The barrel receives and locks a hose plug in an air coupler. From its tail face, which bears on a ledge, an M11 x 0.75 female thread holds it from 1.5 to 7 mm. The plug (9 mm shank, 6.2 mm tip 3.9 mm long, 45° cone) enters at 25.5 mm, rests with its tip at 11.5 mm and may go 1 mm further. Three 2 mm balls lock it at 18.1 mm, under a sleeve of 12 mm bore; the plug drives them back 1.15 mm, then outward. A spring-loaded washer, bore 11.1 mm, rests facing forward at 17.2 mm. A 1 mm wire ring sits at 23.8 mm. A valve with a 6.2 mm nose seals on a 7 x 1 O-ring at the tail and stops on the barrel at 0.85 mm; when open, its side port spans 2.2 to 6.3 mm. Loads are 330 N pull, 200 N sideways at the mouth and 140 bar proof. Yearly need: 40,000.

Nearly everything here is round and coaxial, so I turn it from free-cutting brass bar and mill only the ball slots and two spanner flats, 11 mm apart.

The bore is 9.05 mm for the shank and 6.3 mm for the tip and the valve's nose. A groove of 7.8 mm takes a 6 x 1 O-ring, which the tip squeezes by 20%. At the tail a pocket 0.85 mm deep squeezes the seat O-ring by 15%. The wall round it is 0.45 mm and bears 142 MPa at 140 bar. A gallery of 7.5 mm diameter lets air out of the valve's port, which the close bore would otherwise partly cover.

Outside, 11.92 mm guides the sleeve. Behind the balls a 10.92 mm waist lets the washer reach below their tops, and the step stops it. Each slot has a round floor that is narrower than the ball at the bore, and a 60° ramp at its rear. A round groove near the mouth holds the wire ring.

The model, in FreeCAD:

```python
"""Barrel: z = 0 at its tail face. A size that ends in _AT is measured from the coupler's middle, 8 mm behind that face."""

from math import radians, tan

import FreeCAD as App
import Part
from FreeCAD import Vector

MOUTH_AT = 33.5
BREAK = 0.15  # broken edges
SHANK_D = 9
TIP_D = 6.2
TIP_L = 3.9
PLUG_DEPTH = 14
OVERTRAVEL = 1  # room for the plug to go on past its locked place; the balls drop behind its ridge after 0.8
SHANK_BORE, TIP_BORE = SHANK_D + 0.05, TIP_D + 0.1
TIP_AT = MOUTH_AT - PLUG_DEPTH
THROAT_AT = TIP_AT + TIP_L - OVERTRAVEL + (TIP_BORE - TIP_D) / 2  # foot of the cone that stops the plug
FUNNEL_AT = THROAT_AT + (SHANK_BORE - TIP_BORE) / 2
THREAD_D, PITCH = 11, 0.75  # ISO M11 x 0.75; it is stronger than the hollow barrel
LEDGE_AT = 8
GLAND_D, GLAND_W, GLAND_LIP = 7.8, 1.2, 0.2
POCKET_D, POCKET_H = 9.1, 0.85
ORING_AT = THROAT_AT - GLAND_LIP - GLAND_W / 2
RING_R, RING_WIRE, RING_AT = 6, 1, 31.8
RING_GROOVE_W = 1.1
BALL_D = 2
BALL_AT = 26.1
BALLS = 3
BALL_SEAT_R = 5
SLOT_W, SLOT_RUN, SLOT_ANGLE = 2.1, 1.15, 60
BARREL_D, NOSE_CHAMFER = 11.92, 0.35
WAIST_D, WAIST_AT = 10.92, 25.2  # on the waist the washer reaches below the balls' tops; it rests against the step
PILOT_D, THREAD_FROM, THREAD_TO = 10, 1, 8.3
FLATS_AF, FLATS_W, FLATS_AT = 11, 2.5, 29.5  # for a thin spanner, with the sleeve drawn back
GALLERY_D, GALLERY_FROM, GALLERY_TO = 7.5, 1.5, 5  # the open poppet's port lets its air out into this recess
GALLERY_FLANK = (GALLERY_D - TIP_BORE) / 2
BARREL_L = MOUTH_AT - LEDGE_AT
Z_AXIS = Vector(0, 0, 1)


def section(*corners):
    """Half section of a turned shape, from its corners as (diameter, z)."""
    points = [Vector(d / 2, 0, z) for d, z in corners]
    return Part.Face(Part.makePolygon(points + points[:1]))


def ball_slot():
    """Its round floor keeps the ball from falling into the bore; its rear end is a ramp."""
    top = BALL_SEAT_R + BALL_D
    corners = [(BALL_SEAT_R, 0), (BALL_SEAT_R, -SLOT_RUN), (top, -SLOT_RUN - BALL_D / tan(radians(SLOT_ANGLE))), (top, 0)]
    points = [Vector(x, -SLOT_W / 2, z) for x, z in corners]
    profile = Part.Face(Part.makePolygon(points + points[:1])).makeOffset2D(BALL_D / 2, 2)
    slot = profile.extrude(Vector(0, SLOT_W, 0))
    edges = [e for e in slot.Edges if e.CenterOfMass.x < top]  # the outer end lies clear of the barrel
    return slot.makeFillet(BALL_D / 2, edges)


waist = WAIST_AT - LEDGE_AT
barrel = section(
    (POCKET_D, 0), (PILOT_D, 0), (PILOT_D, THREAD_FROM - PITCH / 2), (THREAD_D, THREAD_FROM), (THREAD_D, THREAD_TO), (WAIST_D, THREAD_TO),
    (WAIST_D, waist), (BARREL_D - 2 * BREAK, waist), (BARREL_D, waist + BREAK),
    (BARREL_D, BARREL_L - NOSE_CHAMFER), (BARREL_D - 2 * NOSE_CHAMFER, BARREL_L),
    (SHANK_BORE + 2 * BREAK, BARREL_L), (SHANK_BORE, BARREL_L - BREAK), (SHANK_BORE, FUNNEL_AT - LEDGE_AT),
    (TIP_BORE, THROAT_AT - LEDGE_AT), (TIP_BORE, GALLERY_TO), (GALLERY_D, GALLERY_TO - GALLERY_FLANK),
    (GALLERY_D, GALLERY_FROM + GALLERY_FLANK), (TIP_BORE, GALLERY_FROM), (TIP_BORE, POCKET_H), (POCKET_D, POCKET_H),
).revolve(Vector(0, 0, 0), Z_AXIS, 360)

ring_groove = Part.makeTorus(
    RING_R + (RING_GROOVE_W - RING_WIRE) / 2, RING_GROOVE_W / 2, Vector(0, 0, RING_AT - LEDGE_AT)
)
barrel = barrel.cut(ring_groove)

# O-ring groove
gland = Part.makeCylinder(GLAND_D / 2, GLAND_W, Vector(0, 0, ORING_AT - LEDGE_AT - GLAND_W / 2))
barrel = barrel.cut(gland)

slot = ball_slot().translated(Vector(0, 0, BALL_AT - LEDGE_AT))
for i in range(BALLS):
    barrel = barrel.cut(slot.rotated(Vector(0, 0, 0), Z_AXIS, i * 360 / BALLS))

flat = Part.makeBox(
    BARREL_D, BARREL_D - FLATS_AF, FLATS_W,
    Vector(-BARREL_D / 2, FLATS_AF / 2, FLATS_AT - LEDGE_AT - FLATS_W / 2),
)
for angle in (0, 180):
    barrel = barrel.cut(flat.rotated(Vector(0, 0, 0), Z_AXIS, angle))

result = barrel.removeSplitter()
Part.show(result)
```
